Two identical parts fix the ends of a hollow shaft to flat plates in a glider's hull, so that the shaft can't turn. We build 30 gliders, so 60 parts a year.

Put z = 0 on the plate's face and count away from the plate. The plate is 6.35 mm thick, with a 30.3 mm centre hole and four M4 threads on a 46 mm circle at 45°. The shaft is 19.98 mm in diameter. Its key is 5 wide and 16 long with round ends, centred at z 14, and its top stands 11.1 from the axis. At one end of the shaft, circlips bear on the part from both sides, at z −4 and z 24; at the other end there are no circlips and the plate can slide along the hull, so there the part itself must grip the shaft lengthwise.

The torque is 6.5 N m at most, both ways, and can come onto one end alone. Rattle must be taken out after assembly. The air is dry.

The torque path runs from key to hub to four screws. I turn the part from 6061-T6 bar, so that bore, pilot and face run true to each other.

The length is given by the circlips: 28 mm, of which 4 mm is a 30 mm pilot that centres the part in the plate. The flange is 56 mm across and 6 mm thick, with four 4.5 mm holes. The hub is 36 mm across.

The bore is 20 mm, with a 5 mm keyway through its whole length and 0.2 mm over the key. At 6.5 N m the key presses with 6500 / 10 = 650 N. It bears on 1.1 mm of height over the 11 mm between its round ends: 54 MPa, which 6061-T6 carries easily. Each screw sees 71 N sideways.

An M5 thread at z 15 stands right over the key. Its set screw presses the key down and takes out the play. At the end without circlips, its grip also keeps the part in place along the shaft, so it must be tight there too.

CAD program (FreeCAD, mm):

```python
"""Shaft flange."""

import math
import FreeCAD as App
import Part
from FreeCAD import Vector

CLEAR = {2: 2.2, 3: 3.4, 4: 4.5, 5: 5.5, 6: 6.6, 8: 9}
HUB_FLANGE_D, HUB_FLANGE, HUB_D, HUB_LENGTH, HUB_PILOT_D, HUB_PILOT, HUB_BOLT_R, HUB_SCREW = 56, 6, 36, 24, 30, 4, 23, 15
SHAFT_D = 20
KEY_WIDE = 5
KEY_HIGH = 3
KEY_SUNK = 1.9
KEY_TOP = SHAFT_D / 2 - KEY_SUNK + KEY_HIGH
KEYWAY = KEY_TOP + 0.2


def polar(r, angle, centre=(0, 0)):
    return (centre[0] + r * math.cos(math.radians(angle)), centre[1] + r * math.sin(math.radians(angle)))


def circle_of(r, count, start=0, centre=(0, 0)):
    return [polar(r, start + k * 360 / count, centre) for k in range(count)]


def half_section(points):
    """The face of a turned piece, from (radius, z) corners."""
    corners = [Vector(x, 0, z) for x, z in points]
    return Part.Face(Part.makePolygon(corners + corners[:1]))


HUB_BOLTS = circle_of(HUB_BOLT_R, 4, 45)


def keyway(length):
    return Part.makeBox(KEYWAY, KEY_WIDE, 3 * length, Vector(0, -KEY_WIDE / 2, -length))


r = SHAFT_D / 2
section = half_section([(r, -HUB_PILOT), (HUB_PILOT_D / 2 - 0.5, -HUB_PILOT), (HUB_PILOT_D / 2, 0.5 - HUB_PILOT), (HUB_PILOT_D / 2, 0),
                        (HUB_FLANGE_D / 2, 0), (HUB_FLANGE_D / 2, HUB_FLANGE), (HUB_D / 2, HUB_FLANGE), (HUB_D / 2, HUB_LENGTH - 1),
                        (HUB_D / 2 - 1, HUB_LENGTH), (r + 0.5, HUB_LENGTH), (r, HUB_LENGTH - 0.5)])
flange = section.revolve(Vector(0, 0, 0), Vector(0, 0, 1), 360)
flange = flange.cut(keyway(HUB_LENGTH))
for x, y in HUB_BOLTS:
    flange = flange.cut(Part.makeCylinder(CLEAR[4] / 2, HUB_FLANGE, Vector(x, y, 0)))
flange = flange.cut(Part.makeCylinder(5 / 2, HUB_D / 4, Vector(HUB_D / 4, 0, HUB_SCREW), Vector(1, 0, 0)))

result = flange.removeSplitter()
Part.show(result)
```
